When a user rolls over the toes of this prosthetic foot, the upper body tries to lift off the heel. This part stops it: 1.5 kN in every step, 4.1 kN once. At heel strike the body sinks and the part must simply go slack. It also has to follow 6° of side tilt and 2° of twist.

It connects two 6 mm cross pins. From the upper pin's axis, the lower one is 30.9 mm below and 0.8 mm behind. The passage between them runs from 5.6 mm ahead to 7.1 mm behind the upper axis. It is 17 mm wide above and narrows to 14.6 mm at the lower pin. The pocket's roof is 4.9 mm above the upper axis. The lower pin is threaded through before assembly, the upper one afterwards, with the heel pressed together. Stretch shows up as play at the ankle. Damp is normal. Yearly need: 6,000.

A loop of webbing pulls but cannot push, and it leans and twists without bending the pins' seats. I use polyethylene sling webbing, which stretches little and does not mind damp. It is cut to length, laid round two gauge pins and sewn, so the length is set before it reaches the foot.

At 13 mm wide it has 2 mm to lean on each side in the upper passage. It is 1.5 mm thick; with the doubled rear leg, the loop is 11.1 mm deep in a 12.7 mm passage.

Each leg carries half the pull, 2.06 kN at worst. The ends overlap by 24 mm on the straight rear leg, clear of both eyes, and the sewn lap should hold about 7 kN. The upper eye has an inside radius of 3.3 mm, so a 6 mm pin slips in.

The part in CadQuery (millimetres):

```python
"""Rear band. A loop round both pins, with its ends sewn over each other on the rear side.

The origin is the centre of the upper eye, 0.3 mm below the upper pin's axis; x runs to the rear and z up.
"""

import cadquery as cq

PLATE_BOTTOM = [(-175, 12.9), (-150, 12), (-136, 11.2), (-110, 10.1), (-96, 9.7), (-82, 9.9), (-70, 11.4), (-58, 14.1), (-43, 17.8), (-22, 22.5), (-2, 25), (18, 25.6)]
SOLE_Z = PLATE_BOTTOM[-1][1]
LAP_GAP = 0.04
BAND_W = 13
BAND_T = 1.5
BAND_LAP = 24
BAND_EYE_PLAY = 0.3
PIN_D = 6
PIN_UPPER_Z = 56.5
PIN_LOWER_Z = SOLE_Z
BAND_R = PIN_D / 2 + BAND_EYE_PLAY
BAND_Z = PIN_UPPER_Z - BAND_EYE_PLAY  # both eyes bear on their pins
BAND_LOWER_R = BAND_R + (BAND_T + LAP_GAP) / 2
BAND_TURN = PIN_LOWER_Z - PIN_D / 2 + BAND_LOWER_R - BAND_Z
BAND_START, BAND_END = (BAND_TURN - BAND_LAP) / 2, (BAND_TURN + BAND_LAP) / 2

lower_x = BAND_LOWER_R - BAND_R
lower_z = BAND_TURN - BAND_LOWER_R
inner = BAND_R + BAND_T
outer = lower_x + BAND_LOWER_R + BAND_T

band = (
    cq.Workplane("XZ")
    # inner face, from the inner end to the outer end
    .moveTo(BAND_R, BAND_START)
    .lineTo(BAND_R, 0)
    .threePointArc((0, BAND_R), (-BAND_R, 0))
    .lineTo(-BAND_R, BAND_TURN)
    .threePointArc((lower_x, lower_z), (outer - BAND_T, BAND_TURN))
    .lineTo(outer - BAND_T, BAND_END)
    # outer face, back again
    .lineTo(outer, BAND_END)
    .lineTo(outer, BAND_TURN)
    .threePointArc((lower_x, lower_z - BAND_T), (-inner, BAND_TURN))
    .lineTo(-inner, 0)
    .threePointArc((0, inner), (inner, 0))
    .lineTo(inner, BAND_START)
    .close()
    .extrude(BAND_W / 2, both=True)
)

result = band
```
